One bracket at the end of each drone arm joins the arm, the drive, a lamp and a spray rod: 1,800 a year. The datum is where the rotor's axis crosses the arm's; x runs outward, z up.

The arm is a 40 mm tube that ends at x = 31.5. The drive's flat base plate, 50 wide, lies at z = 23 and takes four M3 screws from below at (±25, ±21). Its leads plug in at the frame, and rise from the tube through a 16 mm slot, open to the tube's end, and a 20 mm hole at x = 18. The tube has a 3.2 mm hole on each side at x = -11. The lamp's 40 mm spigot enters 14.4 deep from x = 50, with M3 screws at x = 42 on both sides. The spray rod's root bolts up against z = -38, with M3 threads at (0, ±14.5).

The rotor pulls up with 275 N and twists about its axis with 12 N m. The drive must come off for repair and go back level.

Clamp ring, drive seat and rod seat all keep the same section along the arm. At 1,800 pieces of 100 mm that is 180 m of profile a year, enough for an extrusion die. The 6061-T6 profile is sawn, bored and drilled.

A 46 mm round body leaves 2.9 mm round the 40.2 mm tube seat. Below it a 16 mm lug with a 2 mm slit is drawn shut by three M4 screws, so the drive can be turned level before it is tightened. M3 set screws at x = -11 key the tube.

The tube seat is 81.5 mm long and ends on a shoulder of 38 mm bore, which fixes the rotor's place. Small side holes at x = 8 show only that the tube has passed them: they are filled when it is still 22 mm short of the shoulder. The set screws show that it is home: unless they find their holes in the tube, they stand 2 mm proud.

A 50 mm wide flange, 5 mm thick, seats the drive, with 6.5 mm access holes for its screws from below. These holes break through the clamp ring's sides, and the tube stands 2.25 mm into them, so the 5.5 mm screw heads pass only with the tube out. For repair the leads are unplugged, mount and drive slide off the arm together, and the drive is unscrewed on the bench. The foot, 35 mm wide and 4.5 mm thick, takes the rod's threads.

The slit parts the foot too, and when the clamp takes up the 0.1 mm of play round the tube, each half of the foot swings inward by about π × 0.1 / 20 × 38 = 0.6 mm. Threads tapped in the open clamp would then miss the rod root's 3.2 mm holes, which allow 0.1 mm. So they are drilled and tapped at ±14.5 with the clamp closed on a 40 mm bar. A tube 0.15 mm over or under size still moves them by π × 0.075 / 20 × 38 = 0.45 mm, so the root's designer is asked to lengthen its holes to 4.2 mm across the arm, which allows 0.6 mm. The rod is bolted up once the clamp is tight, and comes off before the clamp is slackened.

The model, in CadQuery:

```python
"""Motor mount."""

import math

import cadquery as cq


def corners(x, y):
    return [(x, y), (-x, y), (-x, -y), (x, -y)]


CLEAR = {3: 3.4, 4: 4.5, 5: 5.5, 6: 6.6}
LEAD_IN = 0.5
TUBE_BORE = 40.2
MOUNT_L, MOUNT_D, MOUNT_W, MOUNT_TOP, MOUNT_FLANGE = 100, 46, 50, 23, 5
MOUNT_LUG_W, MOUNT_FOOT_W, MOUNT_FOOT_Z, MOUNT_FOOT_T, MOUNT_LUG_END = 16, 35, -38, 4.5, 32
MOUNT_SLIT, MOUNT_SCREWS, MOUNT_SCREW_Z = 2, (-42, -12, 18), -28.5
MOUNT_RIB_W, MOUNT_RIB_T, MOUNT_RIB_Z = 34, 2.5, -19
MOUNT_SET_SCREWS = (-11, 42)  # they key the tube and the lens
MOUNT_SIGHT_X, MOUNT_SIGHT_D = 8, 3  # the tube fills these holes 22 mm before it meets the shoulder
BOX_SCREWS, ACCESS_D = corners(25, 21), 6.5
TUBE_END = 31.5
MOUNT_STOP_D = 38
MOUNT_STOP_L = 2
WAY_X, WAY_D = 18, 20  # cable way up into the controller
ROOT_SCREW_Y = 14.5  # with the clamp closed on a 40 bar, as these threads are drilled and tapped

end, side = MOUNT_L / 2, MOUNT_D / 2


def on_circle(offset):
    """Half the chord of the round body at that distance from its centre."""
    return math.sqrt(side**2 - offset**2)


def mount_profile():
    """The outside of the extruded profile, solid, along the arm."""
    flange_z = MOUNT_TOP - MOUNT_FLANGE
    rib_top, rib_bottom = MOUNT_RIB_Z + MOUNT_RIB_T / 2, MOUNT_RIB_Z - MOUNT_RIB_T / 2
    lug_y, rib_y, foot_y = MOUNT_LUG_W / 2, MOUNT_RIB_W / 2, MOUNT_FOOT_W / 2
    foot_top = MOUNT_FOOT_Z + MOUNT_FOOT_T
    arc_y = (lug_y + on_circle(rib_bottom)) / 2
    half = (
        cq.Workplane("YZ")
        .moveTo(0, MOUNT_TOP)
        .lineTo(MOUNT_W / 2, MOUNT_TOP)
        .lineTo(MOUNT_W / 2, flange_z)
        .lineTo(on_circle(flange_z), flange_z)
        .threePointArc((side, 0), (on_circle(rib_top), rib_top))
        .lineTo(rib_y, rib_top)
        .lineTo(rib_y, rib_bottom)
        .lineTo(on_circle(rib_bottom), rib_bottom)
        .threePointArc((arc_y, -on_circle(arc_y)), (lug_y, -on_circle(lug_y)))
        .lineTo(lug_y, foot_top)
        .lineTo(foot_y, foot_top)
        .lineTo(foot_y, MOUNT_FOOT_Z)
        .lineTo(0, MOUNT_FOOT_Z)
        .close()
        .extrude(end, both=True)
        .edges("|X and (not <Y)")
        .fillet(0.6)
    )
    return half.mirror("XZ", union=True)


# the seats for the tube and for the lamp, with the stop between them
seat_r, stop_r = TUBE_BORE / 2, MOUNT_STOP_D / 2
bore = (
    cq.Workplane("XZ")
    .polyline([
        (-end, 0),
        (-end, seat_r + LEAD_IN),
        (-end + LEAD_IN, seat_r),
        (TUBE_END, seat_r),
        (TUBE_END, stop_r),
        (TUBE_END + MOUNT_STOP_L, stop_r),
        (TUBE_END + MOUNT_STOP_L, seat_r),
        (end - LEAD_IN, seat_r),
        (end, seat_r + LEAD_IN),
        (end, 0),
    ])
    .close()
    .revolve(360, (0, 0, 0), (1, 0, 0))
)

slit = cq.Workplane("XY", origin=(0, 0, MOUNT_FOOT_Z)).rect(MOUNT_L, MOUNT_SLIT).extrude(-MOUNT_FOOT_Z)
lug_end = (
    cq.Workplane("XY", origin=((MOUNT_LUG_END + end) / 2, 0, MOUNT_FOOT_Z))
    .rect(end - MOUNT_LUG_END, MOUNT_D)
    .extrude(-side - MOUNT_FOOT_Z)
)
cable_way = cq.Workplane("XY").center(WAY_X, 0).circle(WAY_D / 2).extrude(MOUNT_TOP)

clamp_points = [(x, MOUNT_SCREW_Z) for x in MOUNT_SCREWS]
clamp_clear = cq.Workplane("XZ").pushPoints(clamp_points).circle(CLEAR[4] / 2).extrude(-side)
clamp_thread = cq.Workplane("XZ").pushPoints(clamp_points).circle(4 / 2).extrude(side)

set_screws = (
    cq.Workplane("XZ")
    .pushPoints([(x, 0) for x in MOUNT_SET_SCREWS])
    .circle(3 / 2)
    .extrude(MOUNT_W / 2, both=True)
)
sight = cq.Workplane("XZ").center(MOUNT_SIGHT_X, 0).circle(MOUNT_SIGHT_D / 2).extrude(MOUNT_W / 2, both=True)

box_access = (
    cq.Workplane("XY", origin=(0, 0, -side))
    .pushPoints(BOX_SCREWS)
    .circle(ACCESS_D / 2)
    .extrude(side + MOUNT_TOP - MOUNT_FLANGE)
)
box_clear = cq.Workplane("XY").pushPoints(BOX_SCREWS).circle(CLEAR[3] / 2).extrude(MOUNT_TOP)

root_screws = (
    cq.Workplane("XY", origin=(0, 0, MOUNT_FOOT_Z))
    .pushPoints([(0, ROOT_SCREW_Y), (0, -ROOT_SCREW_Y)])
    .circle(3 / 2)
    .extrude(MOUNT_FOOT_T)
)

result = (
    mount_profile()
    .cut(bore)
    .cut(slit)
    .cut(lug_end)
    .cut(cable_way)
    .cut(clamp_clear)
    .cut(clamp_thread)
    .cut(set_screws)
    .cut(sight)
    .cut(box_access)
    .cut(box_clear)
    .cut(root_screws)
)
```
